A sprung drive wheel slides on vertical 10 mm posts, and round each post a coil spring (20 mm outside, 17 mm inside) pushes down from the underside of a fixed plate. This piece sits on the post under that plate, takes the spring's 13 to 34 N, keeps the coils off the post, and ends the wheel's rise after 10 mm. At ride height the rubber ring that meets it, 15 mm across, has its top 58 mm below the plate; a hard stop can put 120 N on each piece, and 400 are needed a year.

The stop height fixes the length: 58 mm less 10 mm of travel is 48 mm. One turned sleeve can then do all three jobs.

Acetal suits it, because the spring's coils rub on it without grease or noise, and it turns cleanly from rod. The sleeve is 15 mm outside, like the rubber ring, which leaves the spring 1 mm all round. Its bore of 10.2 mm slips over the post. At the top a flange of 22 x 3 mm covers the spring's full width.

A hard stop lands on the lower end. Less its 0.5 mm chamfer, that ring has 72 mm², so 120 N make 1.7 MPa, which is little for acetal. The chamfer also leads the sleeve into the spring at assembly.

CAD program (CadQuery, mm):

```python
"""Spring seat."""

import cadquery as cq

FLOOR_Z = 28
FLOOR_T = 6
FLOOR_TOP = FLOOR_Z + FLOOR_T
GUIDE_D = 10
TRAVEL = 10
DROOP = 16
BUSH_FLANGE_D = 22
BUSH_FLANGE_T = 3
BUFFER_D, BUFFER_T = 15, 6
CARRIER = (36, 116, 54)
CARRIER_Z = FLOOR_TOP + BUFFER_T + DROOP + BUSH_FLANGE_T
BRIDGE_Z = 180
SEAT_T = 3
SPRING_Z = CARRIER_Z + CARRIER[2] + BUSH_FLANGE_T
LEAD_IN = 0.5
SEAT_LENGTH = BRIDGE_Z - SPRING_Z - BUFFER_T - TRAVEL
SEAT_BORE = GUIDE_D + 0.2


def seat_profile():
    return [(BUFFER_D / 2 - LEAD_IN, -SEAT_LENGTH), (BUFFER_D / 2, LEAD_IN - SEAT_LENGTH), (BUFFER_D / 2, -SEAT_T), (BUSH_FLANGE_D / 2, -SEAT_T), (BUSH_FLANGE_D / 2, 0)]


points = [(SEAT_BORE / 2, -SEAT_LENGTH), *seat_profile(), (SEAT_BORE / 2, 0)]

result = cq.Workplane("XZ").polyline(points).close().revolve(360, (0, 0, 0), (0, 1, 0))
```
